- Short cross shaft in a robot's wrist head. A gear at its lower end drives it, and it turns the hollow tool flange through a right-angle gear pair.
- Datum: the flange's axis; the shaft runs straight down from it.
- Flange gear: 52 face teeth, module 1.5, between 37 and 43 mm from the datum, made for a 32-tooth spur pinion. The pocket for that pinion is 54 mm across and starts at 36 mm.
- Two 30202 taper bearings, 15 mm bore. Their inner rings stand from 45.5 to 56.5 and from 64 to 75, with a spacer between.
- Driving gear: 15 mm bore with a 5 mm keyway, hub from 76 to 102 mm. It is fitted last, from below, and must come off again for shimming.
- Peak 40 N m at the flange, both directions. Runs in oil.
- 1,500 a year.

At the flange's 40 N m this shaft carries 40 × 32 / 52 = 25 N m. The pinion is 51 mm across and only 6 mm long, so I cut it in one piece with the shaft. A separate pinion would need a hub, and there are just 2.5 mm between its teeth and the first bearing.

Those 2.5 mm are a 21 mm collar. It gives the bearing a shoulder and lies well under the tooth roots, so the hob runs clear. Below it a single 15 mm journal, ground 0.012 mm over size, takes both bearings and the driving gear in a light press fit. Even measured on the 12 mm left beside the keyseat, torsion is about 73 MPa.

The shaft ends at 101.8 mm, 0.2 short of the gear's hub, so a washer and an M5 screw in its end clamp the gear and not the shaft. The steel is 16MnCr5, case-hardened to just short of that thread. The teeth are lapped with their mating gear.

CAD program (CadQuery, mm):

```python
"""J6 shaft. J6 is the flange's axis: z = 0 lies on it, and +z points down."""

import math
import cadquery as cq

PITCH = {5: 0.8}  # ISO 261 coarse
KEY = {5: (5, 3, 2.3)}  # DIN 6885 by width: height, depth in the shaft, depth in the hub
PRESSURE_ANGLE = math.radians(20)

LIGHT_FIT = 0.012
TAPER_BORE, TAPER_WIDTH = 15, 11.75  # taper roller bearing 30202, 15 x 35 x 11.75; two of them carry this shaft
M, Z, THINNED = 1.5, 32, 0.03  # the bevel pair, cut as crown and spur pinion
CROSS_CUPS = (57.25, 63.25)
J6_SHAFT_TEETH, J6_KEY = (37, 43), (5, 79, 99)
END = 101.8
EDGE = 0.3
SCREW, SCREW_DEPTH = 5, 12

pitch_radius = M * Z / 2
tip_radius = pitch_radius + M
root_radius = tip_radius - 2.25 * M


def half_tooth(radius):
    """Half the angle that a tooth takes up at this radius, in radians."""
    there = math.acos(min(pitch_radius * math.cos(PRESSURE_ANGLE) / radius, 1))
    thick = M * math.pi / 2 - THINNED
    return thick / 2 / pitch_radius + math.tan(PRESSURE_ANGLE) - PRESSURE_ANGLE - math.tan(there) + there


def point(radius, side):
    """A point on the side of a tooth gap; side 0 is the middle of the gap."""
    angle = math.pi / Z + side * (math.pi / Z - half_tooth(radius))
    return radius * math.cos(angle), radius * math.sin(angle)


def tooth_gaps(low, high):
    """What the hob takes out between two heights. At low, a tooth points along x."""
    foot = max(root_radius, pitch_radius * math.cos(PRESSURE_ANGLE))
    tip = tip_radius + 0.1 * M
    middle = foot + (tip - foot) * 0.4
    gap = (
        cq.Workplane("XY", origin=(0, 0, low))
        .moveTo(*point(root_radius, -1))
        .lineTo(*point(foot, -1))
        .threePointArc(point(middle, -1), point(tip, -1))
        .threePointArc(point(tip, 0), point(tip, 1))
        .threePointArc(point(middle, 1), point(foot, 1))
        .lineTo(*point(root_radius, 1))
        .threePointArc(point(root_radius, 0), point(root_radius, -1))
        .close()
        .extrude(high - low)
        .val()
    )
    return cq.Workplane("XY").polarArray(0, 0, 360, Z).eachpoint(lambda loc: gap.moved(loc))


# turned blank, as (radius, z)
low, high = J6_SHAFT_TEETH
shoulder = CROSS_CUPS[0] - TAPER_WIDTH
collar = 21 / 2
seat = (TAPER_BORE + LIGHT_FIT) / 2
blank = (
    cq.Workplane("XZ")
    .polyline([
        (0, low),
        (tip_radius - EDGE, low),
        (tip_radius, low + EDGE),
        (tip_radius, high - EDGE),
        (tip_radius - EDGE, high),
        (collar, high),
        (collar, shoulder - EDGE),
        (collar - EDGE, shoulder),
        (seat, shoulder),
        (seat, END - EDGE),
        (seat - EDGE, END),
        (0, END),
    ])
    .close()
    .revolve(360, (0, 0), (0, 1))
)

# end screw, with the drill under the tap
drill = (SCREW - PITCH[SCREW]) / 2
drill_depth = SCREW_DEPTH + 3 * PITCH[SCREW]
end_screw = (
    cq.Workplane("XZ", origin=(0, 0, END))
    .polyline([
        (0, 0),
        (SCREW / 2, 0),
        (SCREW / 2, -SCREW_DEPTH),
        (drill, -SCREW_DEPTH),
        (drill, -drill_depth),
        (0, -drill_depth - drill / math.tan(math.radians(70))),
    ])
    .close()
    .revolve(360, (0, 0), (0, 1))
)

# DIN 6885 form A, on the shaft's +x side
width, key_low, key_high = J6_KEY
key_depth = KEY[width][1]
keyseat = (
    cq.Workplane("YZ", origin=(TAPER_BORE / 2 - key_depth, 0, (key_low + key_high) / 2))
    .rect(width + 0.02, key_high - key_low + 0.1)
    .extrude(key_depth + 0.5)
    .edges("|X")
    .fillet(width / 2 - 0.1)
)

result = blank.cut(tooth_gaps(*J6_SHAFT_TEETH)).cut(end_screw).cut(keyseat)
```
